This compound gear of a small servo runs on a fixed 1.5 mm pin that rises from a post. Take heights from the post's top, on which the gear stands. The post is 3.4 mm across down to -2.8 mm and 6.2 mm below that. The drive arrives low down, from a 9-tooth pinion of module 0.4, 25 degrees, shift +0.45, spanning -5.3 to -3.2 mm. It leaves high up, to a 36-tooth wheel of module 0.4, 25 degrees, shift -0.3, spanning 1.9 to 5.1 mm. Both turn on one axis, 9.0 mm away. Between those levels a 7.4 mm gear turns on that same axis. There is a ceiling at 5.5 mm. At stall the gear passes 0.095 N m; it turns at up to 905 rpm, greased. Plan for 200,000 a year.

The post stands where a plain gear would have its hub, so this one is shaped like a top hat over it. The brim is the 36-tooth wheel, 1.3 mm thick. The crown carries a 9-tooth pinion 3.7 mm long, which covers the driven wheel's face.

The hat is 9 mm outside, which leaves 0.8 mm to the 7.4 mm gear beside it, and 6.8 mm inside, which clears the post by 0.3 mm.

At stall the pinion's teeth push with 0.095 / 0.0018 = 53 N. That calls for glass-filled nylon, PA6-GF30, injection moulded.

The brim hangs below the bore, so the gear leans a little on its pin. The 1.54 mm bore is therefore 5.3 mm long, and the wheel's tips are lengthened to 1.1 modules to keep the teeth overlapping.

Three gates in a ring fill it evenly; their pips sit in dimples under the brim.

CAD program (build123d, mm):

```python
"""Second gear. z = 0 lies 27.6 mm below the top of the post, which is called the tower here."""

import math
from collections import namedtuple
from build123d import *

DRAFT = 0.5
SLOPE = math.tan(math.radians(DRAFT))
LEAD_IN = 0.3
FINE_LEAD_IN = 0.2
EDGE_BREAK = 0.1
DIMPLE_DEPTH = 0.3
Teeth = namedtuple("Teeth", "count module pressure_angle shift addendum dedendum backlash")
ROOT_CLEARANCE = 0.25  # in modules, like shift, addendum and dedendum
FLANK_ARCS = ((0, 0.04, 0.12), (0.12, 0.26, 0.45), (0.45, 0.7, 1))  # three arcs follow each involute, through these shares of its height


def stage(pinion, wheel, module, pressure_angle, shift, backlash, stub=0.9, wheel_addendum=1):
    """The pinion is shifted out and the wheel in by the same amount; a stub pinion keeps its tip lands; the backlash comes off the wheel."""
    return (Teeth(pinion, module, pressure_angle, shift, stub, wheel_addendum + ROOT_CLEARANCE, 0),
            Teeth(wheel, module, pressure_angle, -shift, wheel_addendum, stub + ROOT_CLEARANCE, backlash))


FIRST_PINION, SECOND_WHEEL = stage(9, 36, 0.4, 25, 0.45, 0.05, wheel_addendum=1.1)  # longer tips keep the overlap as both gears lean on their pins
SECOND_PINION, THIRD_WHEEL = stage(9, 36, 0.4, 25, 0.3, 0.04)


def tip_radius(teeth):
    return teeth.module * (teeth.count / 2 + teeth.addendum + teeth.shift)


SECOND_WHEEL_Z = (22.8, 24.1)
OUTPUT_WHEEL_Z = (23.4, 29.2)
SECOND_TOP = 32.9
HAT_D, HAT_BORE, HAT_WEB, HUB_D = 9, 6.8, 1.15, 3.4
TOWER_TOP = 27.6
GEAR_GATES, GEAR_GATE_D, GATE_SEAT_D = 3, 0.6, 1.6
SECOND_GATE_R = 4.7
SHORT_PIN = (1.5, 10)
BORE_PLAY = 0.04
SECOND_BORE = SHORT_PIN[0] + BORE_PLAY


def level(z, down=False):
    """The sketch plane at height z; down turns it over, for features that taper downward."""
    return Plane((0, 0, z), x_dir=(1, 0, 0), z_dir=(0, 0, -1 if down else 1))


def turn(profile, x=0.0, y=0.0, mode=Mode.ADD):
    """Revolves a profile of (diameter, z) about the upright through x, y; it is closed along the axis."""
    with BuildSketch(Plane((x, y, 0), x_dir=(1, 0, 0), z_dir=(0, -1, 0))) as sketch:
        with BuildLine():
            ends = [(0, z) for d, z in (profile[-1], profile[0]) if d]
            Polyline(*[(d / 2, z) for d, z in profile], *ends, close=True)
        make_face()
    revolve(sketch.sketch, Axis((x, y, 0), (0, 0, 1)), mode=mode)


def boss(d, root, end):
    """Profile of a drafted boss that is d across at its end."""
    return [(d + 2 * SLOPE * abs(end - root), root), (d, end)]


def seat(d, mouth, floor, lead_in=LEAD_IN):
    """Profile of a parallel seat with a chamfered mouth."""
    return [(d + 2 * lead_in, mouth), (d, mouth + math.copysign(lead_in, floor - mouth)), (d, floor)]


def cored(d, mouth, floor, lead_in=LEAD_IN):
    """Profile of a drafted hole with a chamfered mouth, d across at its floor."""
    return seat(d + 2 * SLOPE * abs(mouth - floor), mouth, floor, lead_in)[:2] + [(d, floor)]


def polar(r, angle):
    return r * math.cos(angle), r * math.sin(angle)


def gate_ring(radius):
    return [polar(radius, 2 * math.pi * k / GEAR_GATES) for k in range(GEAR_GATES)]


def toothed(teeth, z):
    """Involute teeth with round roots, one tooth on +x."""
    count, module, pressure_angle, shift, addendum, dedendum, backlash = teeth
    alpha, pitch = math.radians(pressure_angle), 2 * math.pi / count
    base, tip = module * count / 2 * math.cos(alpha), tip_radius(teeth)
    root = tip - (addendum + dedendum) * module
    foot = root + ROOT_CLEARANCE * module
    start = max(base, foot)

    def half_tooth(r):
        roll = math.acos(min(base / r, 1))
        return (math.pi / 2 + 2 * shift * math.tan(alpha) - backlash / module) / count + math.tan(alpha) - alpha - math.tan(roll) + roll

    with BuildLine(mode=Mode.PRIVATE) as tooth:
        for side in (-1, 1):
            for shares in FLANK_ARCS:
                ThreePointArc(*[polar(r, side * half_tooth(r)) for r in (start + share * (tip - start) for share in shares)])
            if foot < base:
                Line(*[polar(r, side * half_tooth(r)) for r in (foot, base)])
        ThreePointArc(*[polar(tip, side * half_tooth(tip)) for side in (-1, 0, 1)])
        ThreePointArc(polar(foot, half_tooth(foot)), polar(root, pitch / 2), polar(foot, pitch - half_tooth(foot)))
    with BuildSketch(level(z)) as sketch:
        make_face([edge.rotate(Axis.Z, k * 360 / count) for k in range(count) for edge in tooth.edges()])
    return sketch.sketch


def break_teeth(tip, z, way, size):
    """Chamfers the tooth ends at height z, which look along way, so that they slide into mesh."""
    with BuildSketch(Plane.XZ) as sketch:
        with BuildLine():
            Polyline((tip - 2 * size, z + way * size), (tip + size, z + way * size), (tip + size, z - 2 * way * size), close=True)
        make_face()
    revolve(sketch.sketch, Axis.Z, mode=Mode.SUBTRACT)


def gear_bore(d, low, high):
    turn([*seat(d, low, high - EDGE_BREAK, FINE_LEAD_IN), (d + 2 * EDGE_BREAK, high)], mode=Mode.SUBTRACT)


with BuildPart() as part:
    (low, high), crown, top = SECOND_WHEEL_Z, OUTPUT_WHEEL_Z[1], SECOND_TOP
    extrude(toothed(SECOND_WHEEL, low), amount=high - low)
    turn(boss(HAT_D, high, crown))
    extrude(toothed(SECOND_PINION, crown), amount=top - crown)
    break_teeth(tip_radius(SECOND_PINION), top, 1, FINE_LEAD_IN)
    # the hat's hollow covers the tower, and the hub inside it stands on the tower's top
    turn(cored(HAT_BORE, low, crown - HAT_WEB), mode=Mode.SUBTRACT)
    turn(boss(HUB_D, crown - HAT_WEB, TOWER_TOP))
    gear_bore(SECOND_BORE, TOWER_TOP, top)
    # the gates' pips lie in dimples under the brim
    for x, y in gate_ring(SECOND_GATE_R):
        turn([(GATE_SEAT_D, low), (GATE_SEAT_D - DIMPLE_DEPTH, low + DIMPLE_DEPTH)], x, y, Mode.SUBTRACT)
        turn([(GEAR_GATE_D, low), (GEAR_GATE_D, low + DIMPLE_DEPTH)], x, y)

result = part.part
```
